One of these stands on edge at each side of a quadcopter's camera, 600 a year. In mm, x aft from the craft's centre and z up from the top of the 2.5 mm floor: the floor offers a tab from x -60 to -50.5, and a step whose front edge is at x -42. A 2 mm plate offers a tab from x -35 to -27.5, underside at z 20. M3 screws tie the pair across at (-55.5, 37.5), (-33, 28) and (-69, 1). A small camera's carrier turns on an M2 screw at (-50.5, 14) and is clamped by another 6.5 mm away, at 75 degrees above the aft direction when level; it tilts 0 to 45 degrees up. A larger camera turns on M2 at (-52.5, 17.5). A narrow cable tie passes through a 2.2 mm hole at (-36.5, 3). The nose takes 100 N in a crash, shared by both sides.

Both tabs come through from the side, so a flat 2 mm plate of phenolic laminate with slots does the job, and one outline serves left and right.

The slots are 0.05 mm shorter than their tabs and grip them. In height they have 0.2 to 0.25 mm of play on the side that doesn't bear, so sheet tolerance can't jam them. Behind the front slot, a notch hooks round the floor's step. Slot and notch corners have 1.8 mm reliefs, cut with a 1.5 mm cutter.

The clamp screw runs in an arc slot 2.2 mm wide, and the slot's ends are the stops at 0 and 45 degrees. Each M3 tie hole sits in a boss of 3.8 mm radius, which leaves 2.2 mm of laminate round it. Four windows take out mass between the bosses, slots and pivots, leaving struts between them.

The part in build123d (millimetres):

```python
"""Camera plate, drawn flat: x is the brief's x, y is the brief's z, and the thickness runs along the program's z."""

import math
from build123d import *

BOTTOM_T = 2.5
PLATE_T = 2  # this plate, and the one whose tab enters the upper slot
INSIDE_R = 1.2  # least inside corner, except in the camera plates' windows, for a 2 mm cutter
RELIEF_D = 1.8  # corner reliefs of tabs and slots, for a 1.5 mm cutter
TAB_PLAY = 0.1  # between two routed edges that don't bear
TAB_GRIP = 0.05
NIP = 0.05  # the upper slot's lower edge stands so far above the underside of the 2 mm plate, which is screwed down and so presses this one on the floor
SHEET_PLAY = 0.25  # room for a thick sheet: under the floor, and over the 2 mm plate
M3_HOLE = 3.2
M2 = 2
M2_HOLE = 2.2
BAY_H = 22
TOP_TIE = (-55.5, 37.5)
REAR_TIE = (-33, 28)
LOW_TIE = (-69, 1)
BOSS_R = 3.8
FRONT_TAB = (-60, -50.5)
REAR_TAB_X = -42
DECK_TAB = (-35, -27.5)
PIVOT = (-50.5, 14)  # of the small camera's carrier
FULL_PIVOT = (-52.5, 17.5)  # a 28 x 28 camera with 8 of body ahead of its side screws and 10 behind tilts through TILT_RANGE here
TILT_RANGE = (0, 45)
LOCK_R, LOCK_ANGLE = 6.5, 75  # the lock screw, from the pivot, at no tilt; both screws are eased to set the tilt
CAGE_TIE_HOLE = (-36.5, 3)
CAMERA_PLATE_EDGE = [(-71, -1.5, 0), (-64.5, -5.5, 4), (-41, -5.5, 2), (-38.5, -BOTTOM_T - SHEET_PLAY, 0.3), (REAR_TAB_X - TAB_PLAY, -BOTTOM_T - SHEET_PLAY, 0), (REAR_TAB_X - TAB_PLAY, 0, 0),
                     (-33.5, 0, 0.5), (-33.5, 9, 8), (-24, 18, 6), (-21.5, 20, 1), (-21, 23.5, 1), (-31, 31, 0), (-35.5, 30, 0), (-39.5, 27, 4), (-50, 31, 4), (-53, 37, 0),
                     (-58.5, 36, 0), (-56, 28, 12), (-57.5, 15.5, 15), (-65, 5.5, 6), (-70, 4.5, 0)]
CAMERA_PLATE_WINDOWS = [[(-53, 23, 0.9), (-47, 23, 5), (-43, 21, 2), (-39.5, 21, 0.9), (-40, 23.5, 0.9), (-53, 28.5, 0.9)],
                        [(-42.5, 15, 0.9), (-34.5, 11, 0.9), (-33, 15.5, 0.9), (-40.5, 19, 0.9)],
                        [(-48.5, 2, 1.2), (-45.5, 2, 1.5), (-36.5, 8.5, 0.9), (-45.5, 13, 1.2), (-48.5, 10.5, 1.5)],
                        [(-62.5, 4.5, 0.9), (-55, 3, 3), (-52, 3.5, 1.2), (-52, 10.5, 1.5), (-56, 13, 0.9)]]


def polar(centre, radius, angle):
    return centre[0] + radius * math.cos(math.radians(angle)), centre[1] + radius * math.sin(math.radians(angle))


def nearest(shape, place):
    return shape.vertices().sort_by_distance((*place[:2], 0))[0]


def outline(corners):
    """A polygon whose corners each have a radius."""
    area = sum(a[0] * b[1] - a[1] * b[0] for a, b in zip(corners, corners[1:] + corners[:1]))
    with BuildSketch(mode=Mode.PRIVATE) as sketch:
        Polygon(*[corner[:2] for corner in (corners if area > 0 else corners[::-1])], align=None)
        for corner in corners:
            if corner[2]:
                fillet(nearest(sketch, corner), corner[2])
    return sketch.sketch


def inside_corners(sketch):
    """The sharp corners that a cutter can't reach, as where a boss meets an edge."""
    face, found = sketch.faces()[0], []
    for vertex in face.vertices():
        ways = [edge.tangent_at(0) if (edge @ 0 - Vector(vertex)).length < 1e-4 else -edge.tangent_at(1) for edge in face.edges() if not edge.is_closed and any(vertex.is_same(v) for v in edge.vertices())]
        if len(ways) == 2 and (ways[0] + ways[1]).length > 0.01 and not face.is_inside(Vector(vertex) + (ways[0] + ways[1]).normalized() * 0.05):
            found.append(vertex)
    return found


def tab_slot(x0, x1, y0, y1):
    """A slot that grips the ends of a tab from x0 to x1, with a relief at each corner."""
    x0, x1 = x0 + TAB_GRIP / 2, x1 - TAB_GRIP / 2
    with BuildSketch(mode=Mode.PRIVATE) as sketch:
        with Locations(((x0 + x1) / 2, (y0 + y1) / 2)):
            Rectangle(x1 - x0, y1 - y0)
            with GridLocations(x1 - x0 - RELIEF_D, y1 - y0, 2, 2):
                Circle(RELIEF_D / 2)
    return sketch.sketch


with BuildPart() as plate:
    with BuildSketch() as sketch:
        add(outline(CAMERA_PLATE_EDGE))
        with Locations(TOP_TIE, REAR_TIE, LOW_TIE):
            Circle(BOSS_R)
        fillet([v for v in inside_corners(sketch) if abs(v.X - REAR_TAB_X) > 1], INSIDE_R)
        with Locations(*[(REAR_TAB_X - TAB_PLAY + RELIEF_D / 2, y) for y in (0, -BOTTOM_T - SHEET_PLAY)]):
            Circle(RELIEF_D / 2, mode=Mode.SUBTRACT)
        add([tab_slot(*FRONT_TAB, -BOTTOM_T - SHEET_PLAY, 0), tab_slot(*DECK_TAB, BAY_H - PLATE_T + NIP, BAY_H + SHEET_PLAY)], mode=Mode.SUBTRACT)
        add([outline(window) for window in CAMERA_PLATE_WINDOWS], mode=Mode.SUBTRACT)
        spare = math.degrees((M2_HOLE - M2) / 2 / LOCK_R)  # the slot's ends are the stops
        SlotArc(Edge.make_three_point_arc(*[polar(PIVOT, LOCK_R, LOCK_ANGLE - tilt) for tilt in (TILT_RANGE[0] + spare, sum(TILT_RANGE) / 2, TILT_RANGE[1] - spare)]), M2_HOLE, mode=Mode.SUBTRACT)
        for places, d in (([TOP_TIE, REAR_TIE, LOW_TIE], M3_HOLE), ([PIVOT, FULL_PIVOT, CAGE_TIE_HOLE], M2_HOLE)):
            with Locations(*places):
                Circle(d / 2, mode=Mode.SUBTRACT)
    extrude(amount=PLATE_T)

result = plate.part
```
